A quadcopter's body has two upright plates, inner faces 36 mm apart, and several flat plates that must be fixed between or under them. This piece ties both directions together.

- Ends: one M3 screw through each upright plate, reaching 4.5 mm past its inner face.
- Across: two M3 screws, 8 mm either side of the middle, through a flat plate that lies against one side. They reach up to 5.5 mm past that plate.
- It serves in three places: on the deck, under a shelf and behind a camera plate. In the deck position there is no access for a nut.
- Worst load: about 30 N at each crosswise screw, on landing.
- 15,000 a year, one pattern for all places.

A flat plate needs a flat face to bear on, and the ends must be square, so I saw 6 mm square aluminium bar to 36 mm. Round bar would need flats milled.

The two crosswise holes are tapped M3 right through, which does away with nuts and lets the bar go in either way up. Six millimetres takes the 5.5 mm screw reach without it standing out, and leaves 1.5 mm of wall each side of the thread. With 30 N at 10 mm from the end, bending there is 300 / 18 = 17 MPa.

The end holes must not break into the crosswise ones, whose near edge lies 8.5 mm from the end. I drill 2.5 mm holes 7.5 mm deep at full diameter; the drill's 118° point runs 0.75 mm further, which still leaves 0.25 mm, so the drill needs a depth stop. I tap 5.5 mm, which covers the 4.5 mm reach. A jig holds all four holes, and tumbling removes the burrs.

CAD program (CadQuery, mm):

```python
"""Cross bar."""

import cadquery as cq

BAY = 36  # between the side plates
BAR, BAR_HOLE_X, BAR_THREAD, BAR_DRILL = 6, 8, 5.5, 7.5

bar = cq.Workplane("XY").box(BAY, BAR, BAR)
for end in (">X", "<X"):  # M3 at each end
    bar = (
        bar.faces(end)
        .workplane(origin=(0, 0, 0))
        .cboreHole(2.5, 3, BAR_THREAD, depth=BAR_DRILL)
    )
bar = (
    bar.faces(">Z")
    .workplane(origin=(0, 0, 0))
    .rarray(2 * BAR_HOLE_X, 1, 2, 1)  # M3 through
    .hole(3)
)

result = bar
```
